This arm carries the right-hand guide roller of a welding carriage and is clamped to the body's right end face. 400 a year.

Datum: the front M6 thread in that face, 19.5 mm above the plate; x outward, y to the rear.

- A second M6 thread is at y = 39. Screws and 12 mm washers go in from outside.
- The roller's upright axis is at x = -21. It must be adjustable from y = -100 to -125 and stay parallel.
- The roller is 42 mm across and must lead the arm. It turns on a headed pin whose underside is 11 mm above the plate; the pin's 12 mm press seat starts 10 mm above that underside.
- Room: stay 10 mm above the plate. A crank swings down to 29 mm above it. With the arm at its shortest, another part begins at y = 73.5, and a guard reaches y = -69 inboard of the face.

The roller pushes back with 120 N, near hot weld metal.

The push of 120 N acts 28.5 mm inboard of the arm's middle and bends it by 3.4 N·m. A bar 15 mm wide and 17 mm high takes that at 5.4 MPa, and at around 10 MPa where the slot and a recess cut it, so aluminium 6061-T6 is enough. It is milled from a block in three set-ups. Its height fits between 11 and 28 mm above the plate, under the crank.

A slot 6.2 mm wide lets the arm slide 28 mm on both screws. Being straight and close to the screws, it keeps the slackened arm level. Six round recesses, 3 mm deep, widen it on the outside.

The nose reaches inboard over the roller. A room 46 mm wide and 10 mm high is cut from below, which leaves a 7 mm roof reamed to 12 mm for the pin. The nose's front ends 16 mm ahead of the axis, so the roller leads by 5 mm.

A channel milled from below lightens the bar between nose and slot.

CAD program (FreeCAD, mm):

```python
"""Right guide arm. Origin: on the roller's axis, at the arm's underside, 11 mm above the plate; x outward, y to the rear, z up."""

import math

import FreeCAD as App
import Part
from FreeCAD import Vector

NX = Vector(-1, 0, 0)
PY = Vector(0, 1, 0)
PZ = Vector(0, 0, 1)
LEAD_IN = 0.5

END_X = 126
ARM_X = 105
ARM_H = 17
ARM_T = 15
ARM_L = 172
NOSE_INNER, NOSE_REAR, NOSE_CORNER, NOSE_TIP, NOSE_FILLET, NOSE_BEVEL = -27, 20, -9, -16, 12, (7, 4)
SLOT_Y = 100
SLOT_STEP = 13
SLOT_EYES = 6
SLOT_EYE_D = 8.5
SLOT_W, SLOT_PLAY, SLOT_EYE_DEPTH = 6.2, 1, 3  # behind its eyes the slot is straight, and keeps the arm level on its two screws
ARM_CHANNEL = (10, 30, 92, 14)  # width, from, to, depth
ROLLER_ROOM_W = 46
ROLLER_ROOM_H = 10
ROLLER_PIN_D = 12
ARM_INNER, ARM_EDGE_R = END_X - ARM_X, 2
ARM_OUTER = ARM_INNER + ARM_T
POCKET_R = 4.5


def line(a, b):
    return Part.LineSegment(a, b).toShape()


def arc(a, b, c):
    return Part.Arc(a, b, c).toShape()


def rounded_box(x0, x1, y0, y1, h, r):
    """A box on z = 0 with rounded upright edges."""
    box = Part.makeBox(x1 - x0, y1 - y0, h, Vector(x0, y0, 0))
    return box.makeFillet(r, [e for e in box.Edges if e.BoundBox.ZLength > h / 2])


NOSE_MIDDLE = (NOSE_INNER + ARM_OUTER) / 2
NOSE_R = ((ARM_OUTER - NOSE_MIDDLE) ** 2 + (NOSE_CORNER - NOSE_TIP) ** 2) / (2 * (NOSE_CORNER - NOSE_TIP))
SLOT_YS = [SLOT_Y + k * SLOT_STEP for k in range(SLOT_EYES)]
SLOT_ENDS = (SLOT_YS[0] - 3 - SLOT_PLAY, SLOT_YS[-1] + 3 + SLOT_PLAY)


def arm_slot():
    r, z = SLOT_W / 2, ARM_H / 2
    y0, y1 = SLOT_ENDS
    a = Vector(ARM_INNER, y0 + r, z - r)
    b = Vector(ARM_INNER, y1 - r, z - r)
    c = Vector(ARM_INNER, y1 - r, z + r)
    d = Vector(ARM_INNER, y0 + r, z + r)
    return Part.Face(Part.Wire([
        line(a, b),
        arc(b, Vector(ARM_INNER, y1, z), c),
        line(c, d),
        arc(d, Vector(ARM_INNER, y0, z), a),
    ]))


def arm_outline():
    r, s = NOSE_FILLET, 4
    k = math.sqrt(0.5)
    front_outer = Vector(ARM_OUTER, NOSE_CORNER, 0)
    rear_outer = Vector(ARM_OUTER, ARM_L, 0)
    rear_inner = Vector(ARM_INNER, ARM_L, 0)
    fillet_start = Vector(ARM_INNER, NOSE_REAR + r, 0)
    fillet_middle = Vector(ARM_INNER - r + r * k, NOSE_REAR + r - r * k, 0)
    fillet_end = Vector(ARM_INNER - r, NOSE_REAR, 0)
    corner_start = Vector(NOSE_INNER + s, NOSE_REAR, 0)
    corner_middle = Vector(NOSE_INNER + s - s * k, NOSE_REAR - s + s * k, 0)
    corner_end = Vector(NOSE_INNER, NOSE_REAR - s, 0)
    front_inner = Vector(NOSE_INNER, NOSE_CORNER, 0)
    return Part.Face(Part.Wire([
        line(front_outer, rear_outer),
        line(rear_outer, rear_inner),
        line(rear_inner, fillet_start),
        arc(fillet_start, fillet_middle, fillet_end),
        line(fillet_end, corner_start),
        arc(corner_start, corner_middle, corner_end),
        line(corner_end, front_inner),
        arc(front_inner, Vector(NOSE_MIDDLE, NOSE_TIP, 0), front_outer),
    ]))


def arm_edge():
    """What the rounding of the upper outer edge takes away."""
    r, y = ARM_EDGE_R, NOSE_TIP
    x, z = ARM_OUTER - r, ARM_H - r
    k = r * math.sqrt(0.5)
    top = Vector(x, y, ARM_H)
    side = Vector(ARM_OUTER, y, z)
    a = Vector(ARM_OUTER + 1, y, z)
    b = Vector(ARM_OUTER + 1, y, ARM_H + 1)
    c = Vector(x, y, ARM_H + 1)
    profile = Part.Face(Part.Wire([
        arc(top, Vector(x + k, y, z + k), side),
        line(side, a),
        line(a, b),
        line(b, c),
        line(c, top),
    ]))
    return profile.extrude(PY * (ARM_L - NOSE_TIP))


def nose_bevel():
    """A half ring around the centre of the nose's arc, on its front side."""
    run, fall = NOSE_BEVEL
    centre = Vector(NOSE_MIDDLE, NOSE_TIP + NOSE_R, 0)
    section = Part.Face(Part.makePolygon([
        centre + Vector(NOSE_R - run, 0, ARM_H),
        centre + Vector(NOSE_R + run, 0, ARM_H - 2 * fall),
        centre + Vector(NOSE_R + run, 0, ARM_H),
        centre + Vector(NOSE_R - run, 0, ARM_H),
    ]))
    return section.revolve(centre, Vector(0, 0, -1), 180)


def make_right_guide_arm():
    arm = arm_outline().extrude(PZ * ARM_H)
    channel_w, channel_from, channel_to, channel_depth = ARM_CHANNEL
    channel_x = ARM_INNER + (ARM_T - channel_w) / 2
    pin_r = ROLLER_PIN_D / 2
    pin_at = Vector(0, 0, ROLLER_ROOM_H)
    cuts = [
        arm_edge(),
        nose_bevel(),
        rounded_box(-ROLLER_ROOM_W / 2, ROLLER_ROOM_W / 2, -2 * ROLLER_ROOM_W / 3, ROLLER_ROOM_W / 2 + 3, ROLLER_ROOM_H, 8),
        rounded_box(channel_x, channel_x + channel_w, channel_from, channel_to, channel_depth, POCKET_R),
        arm_slot().extrude(Vector(ARM_T, 0, 0)),
        Part.makeCylinder(pin_r, ARM_H - ROLLER_ROOM_H, pin_at, PZ),
        Part.makeCone(pin_r + LEAD_IN, pin_r, LEAD_IN, pin_at, PZ),
    ]
    cuts += [Part.makeCylinder(SLOT_EYE_D / 2, SLOT_EYE_DEPTH, Vector(ARM_OUTER, y, ARM_H / 2), NX) for y in SLOT_YS]
    for tool in cuts:
        arm = arm.cut(tool)
    return arm.removeSplitter()


result = make_right_guide_arm()
Part.show(result)
```
